- Keeps water jets (IP66) out of a card opening in an outdoor camera, from -25 to 45 °C.
- Datum: centre of the cover, on a flat cast face. The opening reaches 6.9 mm to one side and 6.1 mm to the other, 4.3 mm forwards and 2.7 mm backwards.
- The cover closes against stops and leaves a gap of 1.2 mm over the flat. Two M2 screws hold it, so the closing force must stay low.
- In the cover is a groove, 17.8 x 14 mm outside, round a raised pad of 13.8 x 10 mm, 0.9 mm high, with corners of 1.9 mm radius. The seal has to cling to that pad when the cover is taken off on a ladder.
- It is opened at each card change and must recover.
- 50,000 are needed a year.

A flat ring of silicone suits the cold, the repeated opening and the small screws. Sheet 1.5 mm thick in a 1.2 mm gap is squeezed by 0.3 mm, or 20 %.

The ring is 16.8 x 13 mm outside with a web of 1.7 mm. That is wider than the sheet is thick, so the web does not tip over as it is fitted, and it can be cut cleanly on a steel-rule die.

Its free inside is 13.4 x 9.6 mm. Over the 13.8 mm pad it stretches by 0.4 mm, about 3 %: enough to hold it there without glue. Once stretched, its inner edge lies just outside the opening's widest side, and about 0.3 mm is left to the groove's outer wall. The squeeze widens the web by about 0.4 mm; what the groove does not take spreads into the 0.3 mm between pad and flat.

The part in FreeCAD (millimetres):

```python
"""Hatch gasket."""

import FreeCAD as App
import Part
from FreeCAD import Vector

HATCH_AT = 24.5
PORT_FLOOR = 30.3
PORT_INSIDE = 29
GASKET_W, GASKET_L, GASKET_WEB, GASKET_T, GASKET_GAP = 16.8, 13, 1.7, 1.5, 1.2
GASKET_ROUND = 3.4


def gasket_block(inset, depth, height):
    width = GASKET_W - 2 * inset
    length = GASKET_L - 2 * inset
    corner = Vector(-width / 2, -depth - height, HATCH_AT - length / 2)
    block = Part.makeBox(width, height, length, corner)
    edges = [e for e in block.Edges if abs(e.tangentAt(e.FirstParameter).y) > 0.9]
    return block.makeFillet(GASKET_ROUND - inset, edges)


def make_hatch_gasket():
    """Drawn free: the hatch stretches it by 3 % and squeezes it by a fifth.

    The origin is on the housing's axis at its rear face, so the brief's datum lies at (0, -30.3, 24.5);
    -Y points out to the cover and +Z forwards.
    """
    gasket = gasket_block(0, PORT_FLOOR + GASKET_GAP - GASKET_T, GASKET_T)
    return gasket.cut(gasket_block(GASKET_WEB, PORT_INSIDE, 2 * GASKET_T))


result = make_hatch_gasket()
Part.show(result)
```
